On the right rear corner of a floor cleaning robot, this plate covers the upper part of a hand grip in the water tank and carries the release trigger. Measures are from the machine's centre (x to the side, y to the rear) and from the floor.
- It continues the tank's skin: a corner about x 82, y 82, of radius 129.7 at height 387 and 120.8 at height 433.
- It fills the tank's recess from y 82.5 to 159, which steps in by 4.5 on both sides above height 425. The recess is 27 deep.
- Tank bosses stand behind it at y 93 and 148, heights 399 and 420.
- A springy trigger 24 wide is bonded behind its lower edge. The trigger's post, 8 wide, rises at x 186, y 118 and must stop after 4 mm outward.
- Fingers lift half the full tank here, 60 N.
- Wet hands and detergent. Make 2,000 a year.

What shows is a piece of curved, leaning skin, so I mould it in ABS, 2.5 mm thick, to the tank's own surface. The mould opens along the screws, which forms their wells without slides.

Four tapping screws hold the plate. Their heads sink into 7.2 mm wells and bear on 2.5 mm of plastic. Lifting puts 60 / 4 = 15 N across each. The lifted edge also lies about 14 mm outside the bosses' faces, so the two lower screws are pulled with about 60 x 14 / 21 / 2 = 20 N each. Both are small for such a screw in a plastic boss.

A ledge 2.3 mm thick closes the top of the recess and reaches 25 mm in from the skin. The trigger's post runs in a notch 12 mm wide in this ledge. The notch's outer end stops the post after about 4 mm, so a hard squeeze can't overbend the trigger. A slide forms the top. The lower edge stays plain: the trigger is bonded to its inner face, and the fingers reach up behind it. It is only 2.5 mm wide, and square corners would be too sharp for wet fingers that lift 60 N, so I round both by 1 mm. The parting line runs on the flat of about 0.5 mm between them.

CAD program (build123d, mm):

```python
"""Right tank latch. It lies toward -x, so the brief's x values are negative here; y and z are the brief's."""

import math
from functools import cache
from build123d import *

CORNER = 82
THIN = 2.5
DRAFT = 0.6
BODY_Z, BODY_HALF = (192, 437), (249.5, 202)
LEAN = math.degrees(math.atan2(BODY_HALF[0] - BODY_HALF[1], BODY_Z[1] - BODY_Z[0]))
SIDES = (1, -1)
PLATFORM_Z = 186
TANK_Z = (PLATFORM_Z, 433)
LATCH_Y = (82.5, 159)
LATCH_DEPTH = 27
LATCH_Z = 387
LATCH_SCREW_Y, LATCH_SCREW_Z, LATCH_POCKET_X, LATCH_POCKET_Y = (93, 148), (399, 420), 180, (130, 142)
TRIGGER_ANGLE = 19
TRIGGER_T = 2
TRIGGER_DEPTH = 9.5
TRIGGER_TIP = 51.9
LATCH_SHOULDER = (4.5, 425)
FAR = 300
X = Vector(1, 0, 0)


def between(z, levels, halves):
    return halves[0] + (halves[1] - halves[0]) * (z - levels[0]) / (levels[1] - levels[0])


def body_half(z):
    return between(z, BODY_Z, BODY_HALF)


def slope(height, angle=DRAFT):
    return height * math.tan(math.radians(angle))


def wall_plane(turn, half, z, lean, across=0):
    """A plane on a leaning wall, z outward and y up the wall; turn is 0 at the front, 90 on the left."""
    return Plane(Rot(0, 0, turn) * Pos(across, -half, z) * Rot(90 - lean, 0, 0))


TRIGGERS = [Pos(s * CORNER, CORNER) * wall_plane(s * (90 + TRIGGER_ANGLE), body_half(LATCH_Z) - CORNER, LATCH_Z, LEAN).location for s in SIDES]
TRIGGER_TOP = (TRIGGERS[0] * Pos(0, TRIGGER_TIP - 1, -TRIGGER_DEPTH - TRIGGER_T / 2)).position


def outline(points):
    """A face through corners (u, v) or (u, v, radius)."""
    edges, ends = [], []
    for k, (u, v, *r) in enumerate(points):
        p = Vector(u, v)
        a, b = ((Vector(*points[(k + way) % len(points)][:2]) - p).normalized() for way in (-1, 1))
        if r and r[0]:
            half = math.radians(a.get_angle(b)) / 2
            run, middle = r[0] / math.tan(half), p + (a + b).normalized() * (r[0] / math.sin(half) - r[0])
            ends.append((p + a * run, p + b * run, Edge.make_three_point_arc(p + a * run, middle, p + b * run)))
        else:
            ends.append((p, p, None))
    for (_, start, arc), (end, _, _) in zip(ends, ends[1:] + ends[:1]):
        edges += [arc] * bool(arc) + ([Edge.make_line(start, end)] if (end - start).length > 1e-6 else [])
    return Face(Wire(edges))


def rect(u0, u1, v0, v1, r=0):
    return [(u0, v0, r), (u1, v0, r), (u1, v1, r), (u0, v1, r)]


def centred(w, h, r=0, at=(0, 0)):
    return rect(at[0] - w / 2, at[0] + w / 2, at[1] - h / 2, at[1] + h / 2, r)


def square(half):
    return centred(2 * half, 2 * half, half - CORNER)


def prism(plane, points, start, end, draft=0):
    """An outline on a plane, extruded from one level to another; it narrows on the way by the draft."""
    base, way = plane.offset(start), plane.z_dir * math.copysign(1, end - start)
    with BuildPart() as feature:
        extrude(base * outline(points), amount=abs(end - start), dir=way)
    solid = feature.part.solid()
    if draft:
        solid = solid.draft([f for f in solid.faces() if abs(f.normal_at().dot(way)) < 0.5], Plane(base.origin, z_dir=way), draft)
    return solid


def along_x(points, x0, x1, draft=0):
    return prism(Plane.YZ, points, x0, x1, draft)


def along_y(points, y0, y1, draft=0):
    return prism(Plane.XZ, points, -y0, -y1, draft)


def along_z(points, z0, z1, draft=0):
    return prism(Plane.XY, points, z0, z1, draft)


def rod(at, way, d, length, draft=0):
    """A round boss or hole from a point; it narrows on the way by the draft."""
    plane = Plane(at, z_dir=way)
    return Solid.make_cone(d / 2, d / 2 - slope(length, draft), length, plane) if draft else Solid.make_cylinder(d / 2, length, plane)


@cache
def tier(*side):
    """A solid rounded square whose side runs up through (half, z) or (half, z, radius)."""
    section = [*side, *((-h, *rest) for h, *rest in side[::-1])]
    with BuildPart() as feature:
        add(along_y(section, -CORNER, CORNER))
        add(along_x(section, -CORNER, CORNER))
        corner = Solid.revolve(Plane.XZ * outline([(0, side[0][1]), *((h - CORNER, *rest) for h, *rest in side), (0, side[-1][1])]), 90, Axis.Z)
        add([Rot(0, 0, turn) * Pos(CORNER, CORNER) * corner for turn in (0, 90, 180, 270)])
    return feature.part


def skin(half, z0, z1, inset=0, r=0):
    """The solid inside a wall of the skin; r rounds its top."""
    return tier((half(z0) - inset, z0), (half(z1) - inset, z1, r))


def cut(*tools):
    add([solid for tool in tools for solid in (tool if isinstance(tool, list) else [tool])], mode=Mode.SUBTRACT)


def keep(tool):
    add(tool, mode=Mode.INTERSECT)


def latch_outline(z0, z1, r=0):
    """Seen from the side, it steps in at its top."""
    (y0, y1), (step, z) = LATCH_Y, LATCH_SHOULDER
    return [(y0, z0, r), (y1, z0, r), (y1, z), (y1 - step, z), (y1 - step, z1), (y0 + step, z1), (y0 + step, z), (y0, z)]


def corner_x(y, z, inset):
    """How far out the rear left corner of the body stands."""
    return CORNER + math.sqrt((body_half(z) - inset - CORNER) ** 2 - (y - CORNER) ** 2)


def latch_screws(side):
    """Where each screw's head bears."""
    return [Vector(side * (corner_x(y + 3.6, z, 0) - 3.6), y, z) for y in LATCH_SCREW_Y for z in LATCH_SCREW_Z]


def make_left_tank_latch():
    """The plate over the grip; the notch in its top ends the trigger's stroke."""
    z0, z1 = LATCH_Z, TANK_Z[1]
    with BuildPart() as latch:
        add(skin(body_half, z0, z1))
        cut(skin(body_half, z0 - 1, z1 + 1, THIN))
        keep(along_x(latch_outline(z0 - 1, z1 + 1), CORNER, FAR))
        fillet([e for e in latch.faces().sort_by(Axis.Z)[0].edges() if e.length > 2 * THIN], 1)  # wet fingers lift on this edge
        with BuildPart() as top:
            add(along_x(rect(LATCH_Y[0] + LATCH_SHOULDER[0] + 1, LATCH_Y[1] - LATCH_SHOULDER[0] - 1, z1 - 2.3, z1 + 2), BODY_HALF[1] + 1, 140, DRAFT))
            keep(skin(body_half, z0, z1, 1))
            cut(along_z(square(body_half(z1) - LATCH_DEPTH + 2), z0, z1), along_x(rect(TRIGGER_TOP.Y - 5.2, TRIGGER_TOP.Y + 6.8, z0, z1 + 1), TRIGGER_TOP.X + 6.3, 140, -DRAFT))
            cut(along_x(rect(*LATCH_POCKET_Y, z0, z1 + 1), LATCH_POCKET_X, 140, -DRAFT))
        with BuildPart() as wells:
            add([rod(at - X * THIN, X, 11.5, 16, -1) for at in latch_screws(1)])
            keep(skin(body_half, z0, z1, 1))
        cut([rod(at, X, 7.2, 16, -1) for at in latch_screws(1)], [rod(at - X * 6, X, 3.9, 7) for at in latch_screws(1)])
    return latch.part


with BuildPart() as latch:
    add(make_left_tank_latch().mirror(Plane.YZ))

result = latch.part
```
